- Grips a toothed belt on the clamp body of a lift's carriage, so that the belt can pull the carriage up and down.
- Datum: the seat under the belt's back, at the belt's middle and halfway along the clamp.
- Belt: 15 mm wide, 5 mm pitch. The band is 1.74 mm thick without its teeth, which are round, 2.06 high and 2.98 wide. Tooth centres lie at ±2.5, ±7.5 and ±12.5 mm.
- Clamp body: 30 mm long. A ledge beside the belt runs from 7.5 to 13.5 mm off the belt's middle, and its top is 4.04 mm above the seat. It has three M3 threads, 10.5 mm off the middle and 10 mm apart.
- The belt's other run passes 30 mm above the seat.
- Pull: 180 N at most, in both directions, without slip.
- One needed yearly.

The belt must not slip at 180 N, so I hold it by its teeth rather than by friction. Six round grooves at 5 mm pitch take 180 / 6 = 30 N each. They are 3.2 mm wide and 2.4 mm deep, a little over the tooth, with 0.3 mm chamfers at their mouths.

The plate is milled from 6061, 21.5 x 30 x 6 mm. Along one side it steps back by 2.5 mm and lies on the ledge. Its toothed face then stands 4.04 - 2.5 = 1.54 mm above the seat, so the 1.74 mm band is squeezed by 0.2 mm, however hard the screws are tightened. That step sets the grip, so step and grooves are cut in one set-up.

Three 3.4 mm holes over the ledge pass the M3 screws beside the belt, which stays uncut.

CAD program (FreeCAD, mm):

```python
"""Belt clamp plate. Screwed down on the clamp's ledge, it takes six teeth in round grooves and squeezes the belt between them.

z rises from the clamp body's foot, so that the seat under the belt's back lies at z = 18.91; x runs toward the ledge, and y along the belt
"""

import math
import FreeCAD as App
import Part
from FreeCAD import Vector

Z = Vector(0, 0, 1)
CLEAR = {3: 3.4, 4: 4.5, 5: 5.5, 8: 9}  # ISO 273 medium
LIFT_X = 160
LIFT_W = 40
RAIL_X = LIFT_X - LIFT_W / 2
BLOCK_H = 16
BELT_W = 15
BELT_PITCH = 5
TEETH = 20
PULLEY_R = TEETH * BELT_PITCH / (2 * math.pi)
BELT_BACK = 1.17
BELT_LAND = 0.57
CARRIAGE_T = 10
CARRIAGE_X = RAIL_X - BLOCK_H - CARRIAGE_T  # the carriage plate's far face; the clamp body stands on the other, CARRIAGE_T nearer the belt
CLAMP_H = 30
CLAMP_LEDGE, CLAMP_SQUEEZE, JAW_T, JAW_STEP, JAW_BOLTS = 6, 0.2, 6, 2.5, (-10, 0, 10)  # the clamp's toothed plate
JAW_GROOVE_W, JAW_GROOVE_DEEP, JAW_GROOVE_R, JAW_MOUTH = 3.2, 2.4, 1.5, 0.3  # for the HTD 5M tooth


def block(x0, x1, y0, y1, z0, z1):
    return Part.makeBox(abs(x1 - x0), abs(y1 - y0), abs(z1 - z0), Vector(min(x0, x1), min(y0, y1), min(z0, z1)))


def rod(d, at, way, length):
    return Part.makeCylinder(d / 2, length, at, way)


def holes(shape, d, points, way, depth):
    """Holes from the points inward."""
    return shape.cut([rod(d, p, way, depth) for p in points])


CLAMP_SEAT = LIFT_X - PULLEY_R - BELT_BACK - CARRIAGE_X - CARRIAGE_T
JAW_FACE = CLAMP_SEAT + BELT_BACK + BELT_LAND - CLAMP_SQUEEZE
CLAMP_FROM, CLAMP_TO, JAW_TO = -BELT_W / 2 - 0.5, BELT_W / 2 + CLAMP_LEDGE, BELT_W / 2 - 0.2
JAW_POINTS = [Vector(CLAMP_TO - CLAMP_LEDGE / 2, y, JAW_FACE + JAW_STEP) for y in JAW_BOLTS]
JAW_GROOVES = [(k + 0.5) * BELT_PITCH - CLAMP_H / 2 for k in range(CLAMP_H // BELT_PITCH)]

jaw = block(CLAMP_FROM, JAW_TO, -CLAMP_H / 2, CLAMP_H / 2, JAW_FACE, JAW_FACE + JAW_T)

groove = block(-BELT_W, BELT_W, -JAW_GROOVE_W / 2, JAW_GROOVE_W / 2, JAW_FACE - JAW_GROOVE_DEEP, JAW_FACE + JAW_GROOVE_DEEP)
groove = groove.makeFillet(JAW_GROOVE_R, [e for e in groove.Edges if e.Length > BELT_W])
jaw = jaw.cut([groove.translated(Vector(0, y, 0)) for y in JAW_GROOVES])

mouths = [
    e for e in jaw.Edges
    if e.Length > BELT_W
    and abs(e.CenterOfMass.z - JAW_FACE) < 0.01
    and abs(e.CenterOfMass.y) < CLAMP_H / 2 - 0.01
]
jaw = jaw.makeChamfer(JAW_MOUTH, mouths)

jaw = jaw.fuse(block(JAW_TO, CLAMP_TO, -CLAMP_H / 2, CLAMP_H / 2, JAW_FACE + JAW_STEP, JAW_FACE + JAW_T)).removeSplitter()
jaw = holes(jaw, CLEAR[3], JAW_POINTS, Z, JAW_T)

result = jaw
Part.show(result)
```
